Two hundred thousand front halves of a boxing glove are needed a year, two for each toy robot. The glove is hollow and closes round the end of the arm's inner link; its rear half meets this one in the arm's middle plane. Measure from the centre of the wrist disc's outer face, along the glove's axis. The disc has a radius of 17.1 mm. From it a web 2.6 mm thick runs in the middle plane to 26.6 mm, with 4.2 mm holes on the axis at 8 and 22 mm. In a punch the glove's middle passes 31 mm beside the centre line of a head 54 mm wide, and must hit it squarely; a blocked punch presses with 1.3 N. When the arm hangs, the robot's wheel is 40 mm inward from the glove's axis. The glove must look like one, have no sharp edges, and stand falls from 850 mm.

To touch the head at all the glove needs a radius over 31 - 27 = 4 mm; for a square hit it needs far more. At 22.3 mm it overlaps the head by 18 mm. It is 39.2 mm long with a round tip, and the cuff narrows to just over the wrist disc. A small thumb of 5.1 mm radius points inward and reaches about 31 mm from the axis, clear of the wheel.

The shell is ABS, injection moulded with a 1.3 mm wall. Its widest outline lies in the seam, so the half leaves its mould without slides.

Two posts of crossed ribs press on the web at 8 and 22 mm, far enough apart to keep the glove from turning on the link. Crossed ribs sink less than solid posts, but they still mark the shell: their draft makes them 1.8 mm thick where they meet the 1.3 mm wall, and only some 0.8 mm (0.6 of the wall) would stay unseen. The mould needs a fine texture on the glove's face, fading out toward the seam, to make the faint crosses hard to see; the first mouldings must show whether it is enough. The posts' slimmer ends pass through the holes and reach 4.5 mm beyond the middle plane, into tubes of the rear half, where they are glued.

CAD program (build123d, mm):

```python
"""Glove front.

The origin is the middle of the shoulder pin, with the arm hanging: x outward, y toward the rear half, z up.
The brief's datum, the centre of the wrist disc's outer face, lies at x 47.7, z -47.4; from there the glove's axis runs outward and down, 85 degrees below the level.
"""

import functools
import math
from build123d import *

LINK_WEB = 2.6
FOREARM = (43.1, -29.5, 60, 16.7), (46, -36.8, 73, 17.5), (47.4, -44.2, 85, 17.8)  # x, z, slope, radius
BAND_T = 3.2
GLOVE = (0.8, 18.2), (6, 20.5), (13, 22.2), (21, 22.3), (30, 18.8), (36.6, 10.6), (39.2, 0)  # along it, radius
THUMB_AT, THUMB_SLOPE, THUMB_R, THUMB_L, THUMB_BLEND = (33, -59), 152, 5.1, 11, 1.2
ARM_WALL, PEG_D, PEG_BOSS = 1.3, 4, 6.2
GLOVE_PEGS = (8, 22)
FRONT = -1


def sin(degrees):
    return math.sin(math.radians(degrees))


def cos(degrees):
    return math.cos(math.radians(degrees))


def tan(degrees):
    return math.tan(math.radians(degrees))


def facing(y):
    """The upright plane at y: its x and y are the hanging arm's x and z."""
    return Plane.XZ.offset(-y)


def cone(tip, way, d, length, draft=0.8):
    """A boss or core pin: d across at its tip, widening along way."""
    if not draft:
        return Solid.make_cylinder(d / 2, length, Plane(tip, z_dir=way))
    return Solid.make_cone(d / 2, d / 2 + length * tan(draft), length, Plane(tip, z_dir=way))


def boss(at, d, tip, root, draft=0.8):
    """The same along y, at x, z."""
    return cone((at[0], tip, at[1]), (0, root - tip, 0), d, abs(root - tip), draft)


def tapered(planes, at, size, radius, grow):
    """A block between two planes, with rounded corners, larger by grow all round at the second."""
    wires = []
    for plane, more in zip(planes, (0, grow)):
        wire = Wire.make_rect(size[0] + 2 * more, size[1] + 2 * more)
        wires.append(plane * Pos(*at) * (wire.fillet_2d(radius + more, wire.vertices()) if radius else wire))
    return Solid.make_loft(wires, ruled=True)


def rib(at, size, tip, root, radius=0, draft=0.8):
    """A rib or pocket along y: size (x, z) at its tip, widening toward its root."""
    return tapered((facing(tip), facing(root)), at, size, radius, abs(root - tip) * tan(draft))


def cross(at, size, tip, root, thick=1.2):
    """Two ribs across each other."""
    return [rib(at, leaf, tip, root, draft=0.6) for leaf in ((size, thick), (thick, size))]


def off_parting(edges):
    return [edge for edge in edges if abs((edge @ 0.5).Y) > 1]


def across(x, z, slope):
    """The plane square to the arm at x, z, where it runs at slope below the level: its x is outward, its z toward the glove."""
    return Plane((x, 0, z), x_dir=(sin(slope), 0, cos(slope)), z_dir=(cos(slope), 0, -sin(slope)))


def flat(plane, u, s):
    """A point of such a plane's section as x, z."""
    point = plane.from_local_coords((u, 0, s))
    return point.X, point.Z


WRIST = across(*FOREARM[-1][:3]).offset(BAND_T / 2)
GLOVE_PLANE = WRIST.offset(BAND_T / 2)
GLOVE_PEGS_AT = [flat(GLOVE_PLANE, 0, s) for s in GLOVE_PEGS]


def arm_half(shell, middle, side, pegs, sockets):
    """A half shell with the bosses that clamp the link's web: crossed ribs that end in a peg, and tubes that take the other half's."""
    web = side * LINK_WEB / 2
    with BuildPart() as half:
        add([*[leaf for at in pegs for leaf in cross(at, PEG_BOSS, web, side * 25, 1.4)], *[boss(at, PEG_BOSS, web, side * 25, 0.6) - boss(at, PEG_D - 0.3, side * 25, web, 0.6) for at in sockets]])
        add(middle, mode=Mode.INTERSECT)
        add([shell, *[leaf for at in pegs for leaf in cross(at, PEG_D - 0.35, -side * 4.5, web + side * 0.5)]])
    return half.part


@functools.cache
def glove_body(side, inset):
    """Half the glove with its thumb; the insets run out at the cuff."""
    r, outline = THUMB_R - inset, []
    for k, (s, radius) in enumerate(GLOVE):
        a, b = GLOVE[max(k - 1, 0)], GLOVE[min(k + 1, len(GLOVE) - 1)]
        way = Vector(b[0] - a[0], b[1] - a[1]).normalized() if radius else Vector(0, -1)
        outline.append(flat(GLOVE_PLANE, radius - inset * way.X, s + inset * way.Y))
    cuff = GLOVE[0][1] - inset - 0.9 * (1 - inset / ARM_WALL)
    thumb = across(*THUMB_AT, THUMB_SLOPE)
    with BuildPart() as body:
        with BuildSketch(Plane.XZ):
            with BuildLine():
                Spline(*outline, tangents=[Vector(outline[1]) - Vector(outline[0]), (-GLOVE_PLANE.x_dir.X, -GLOVE_PLANE.x_dir.Z)])
                Polyline(outline[-1], flat(GLOVE_PLANE, 0, -inset / 2), flat(GLOVE_PLANE, cuff, -inset / 2), outline[0])
            make_face()
        revolve(axis=Axis(GLOVE_PLANE.origin, -side * GLOVE_PLANE.z_dir), revolution_arc=180)
        with BuildSketch(Plane.XZ):
            with BuildLine():
                Polyline(flat(thumb, 0, THUMB_L + r), flat(thumb, 0, 0), flat(thumb, r + 0.5, 0), flat(thumb, r, THUMB_L))
                ThreePointArc(flat(thumb, r, THUMB_L), flat(thumb, r * cos(45), THUMB_L + r * sin(45)), flat(thumb, 0, THUMB_L + r))
            make_face()
        revolve(axis=Axis(thumb.origin, -side * thumb.z_dir), revolution_arc=180)
        if not inset:
            fillet(off_parting(body.edges(Select.NEW)), THUMB_BLEND)
    return body.part


side = FRONT

result = arm_half(glove_body(side, 0) - glove_body(side, ARM_WALL), glove_body(side, ARM_WALL / 2), side, *(GLOVE_PEGS_AT, ())[::-side])
```
